A truck lifts a 1,750 kg robot, pedestal included, by four of these guides, two in line for each fork, so each takes about 4.3 kN upward from a fork up to 150 mm wide and 50 mm thick. Each guide sits on the flat top of a steel arm 100 mm wide and 25 mm thick that sticks out from the robot's foot, with the fork crossing the arm squarely, its centreline 436 mm from the robot's middle. The yearly need is 800, for use in dusty plants where drivers will knock them.

The fork lifts against the guide's roof, so I want a closed loop that carries the pull down both sides into the arm. Rectangular tube is that loop already: 200 × 100 × 6 mm in S235, sawn to 100 mm, the arm's width, and welded down along its bottom edges.

The opening is 188 × 88 mm. That leaves 38 mm beside the largest fork and 38 mm in height, which a driver can hit without getting down to look. The roof spans about 194 mm between the side walls. With the load spread over it and its ends held by the corners, bending is 4,300 × 194 / 12 over a section of 600 mm³, or about 116 MPa, against a yield of 235. One saw cut at each end finishes the shape.

The model, in CadQuery:

```python
"""Fork pocket, drawn standing on a sawn end: z runs along the fork, y across it, and x is the height. The origin is the middle of that end."""

import cadquery as cq


def box_tube(w, h, wall, length):
    bore = (
        cq.Workplane("XY")
        .rect(w - 2 * wall, h - 2 * wall)
        .extrude(length)
        .edges("|Z")
        .fillet(wall)
    )
    return (
        cq.Workplane("XY")
        .rect(w, h)
        .extrude(length)
        .edges("|Z")
        .fillet(2 * wall)
        .cut(bore)
    )


POCKET_TUBE = (100, 200, 6, 100)

result = box_tube(*POCKET_TUBE)
```
